A small sprung piece slides in the stem of a ratchet's reversing knob and presses on the flat back of a rocking pawl. Distances are along its bore from the stem's axis. The bore is Ø3.1 mm, closed at 3.8 mm on the far side and open at the stem's surface, 4.9 mm out. A Ø2.8 mm spring, 7.3 mm long when free and about 1.05 N/mm, lies at the closed end. The pawl's back crosses the bore's line 7.2 mm out, slanted 42° from square, in either working position, and 5.5 mm out, square to it, as the knob passes the centre. It slides at an angle across the steel pawl on every reversal and moves a little with each ratchet click. It is greased once. 4,000 a year.

Length is the main choice: too short and it tilts in its bore, too long and the spring has no room. At 5.5 mm, with its tip 6.6 mm out, its tail sits 1.1 mm out from the axis in the working position, so 3.8 mm stays guided, more than its diameter. The spring then has 4.9 mm and presses with about 2.5 N. Pushed in to the centre position, the piece still leaves it 3.8 mm.

The body is Ø3 mm, an easy slide in the bore. The nose is a full hemisphere, because it meets the pawl's back at a slant from either side and must ride over the centre without catching. The tail is flat for the spring.

The nose rubs on hardened steel at every click, so I turn it from 16MnCr5 and case harden it to 58 HRC, 0.3 mm deep. The core stays tough.

The model, in OpenSCAD:

```openscad
// Plunger. Tail on z = 0.

$fn = 96;

PLUNGER_D = 3;
PLUNGER_L = 5.5;

module plunger() {
    rotate_extrude()
        intersection() {
            union() {
                square([PLUNGER_D / 2, PLUNGER_L - PLUNGER_D / 2]);
                translate([0, PLUNGER_L - PLUNGER_D / 2])
                    circle(d = PLUNGER_D);
            }
            // half profile, right of the axis
            square([PLUNGER_D, PLUNGER_L + 1]);
        }
}

plunger();
```
